Two lift chains raise a stacker's fork carriage, and each pulls upwards on a lug in the corner between the carriage plate and an upright cheek at right angles to it, through an M16 anchor bolt 32 mm from the cheek and 42.5 mm from the plate. The left lug also guides a 6 mm cable, 57 mm from the cheek and 42.5 mm from the plate, with a 16 mm coil spring pressing on the lug from below; the right one holds the M5 end of a height sensor's wire, 62 mm from both faces. A chain normally carries 7.6 kN, or 15.2 kN if the other goes slack, fixed parts of the mast pass 100 mm from the plate, and 600 lugs a year are needed.

With walls on two sides, the lug can be a plain block welded to both. It is sawn from 70 x 20 mm S355 bar, 80 mm long, then drilled and tumbled.

If the plate's weld alone held it, one chain taking everything would give 15.2 kN x 42.5 mm / 5,333 mm³ = 121 MPa at the root. The weld to the cheek lowers that. At 70 mm deep, the lug clears the mast's fixed parts by 30 mm.

Left and right need different holes, but both sets fit in one block: 17.5 mm for the anchor, 9 mm for the cable and a through M5 thread for the wire. Turned over, the same lug serves the other side, where the thread can still be entered from below. A shallow 16.5 mm seat round the cable hole keeps the spring in place, and leaves 8 mm of steel to the anchor's hole.

CAD program (FreeCAD, mm):

```python
"""Chain lug, drawn as the left one in its place on the stacker.

The cheek's face is at x = 272, the carriage plate's at y = 10 and the lug's underside at z = 330, with z upwards.
"""

import math
import FreeCAD as App
import Part
from FreeCAD import Vector

HEAVY_T = 20
MAST_Y = -80
CHAIN_X = 240
CHAIN_T = 15
PULLEY_D = 80
FEED_X = 215
FEED_SPRING_D = 16
FEED_BED = 4
LUG_Z = 330
WIRE_X = -210
WIRE_Y = -52
HEEL_Y = 25
CARRIAGE_T = 15
CARRIAGE_CHEEK_X = 272
CLEARANCE = {3: 3.4, 4: 4.5, 5: 5.5, 6: 6.6, 8: 9, 10: 11, 12: 13.5, 16: 17.5}
Z = Vector(0, 0, 1)


def tan(degrees):
    return math.tan(math.radians(degrees))


CHAIN_R = (PULLEY_D + CHAIN_T) / 2
CARRIAGE_Y = HEEL_Y - CARRIAGE_T


def blind(point, way, d, depth):
    """Holes that end in the drill's point."""
    hole = Part.makeCylinder(d / 2, depth, point, way)
    tip = Part.makeCone(d / 2, 0, d / 2 / tan(59), point + way * depth, way)
    return hole.fuse(tip).removeSplitter()


def through(x, y, d):
    return Part.makeCylinder(d / 2, HEAVY_T + 2, Vector(x, y, LUG_Z - 1))


CHAIN_LUG_L, CHAIN_LUG_W = 2 * (CARRIAGE_CHEEK_X - CHAIN_X) + 16, 70

part = Part.makeBox(
    CHAIN_LUG_L, CHAIN_LUG_W, HEAVY_T,
    Vector(CARRIAGE_CHEEK_X - CHAIN_LUG_L, CARRIAGE_Y - CHAIN_LUG_W, LUG_Z),
)
part = part.cut(through(CHAIN_X, MAST_Y + CHAIN_R, CLEARANCE[16]))
feed = Vector(FEED_X, MAST_Y + CHAIN_R, LUG_Z)
part = part.cut(blind(feed, Z, FEED_SPRING_D + 0.5, FEED_BED - 0.15))
part = part.cut(through(feed.x, feed.y, 9))
part = part.cut(through(-WIRE_X, WIRE_Y, 5))

result = part
Part.show(result)
```
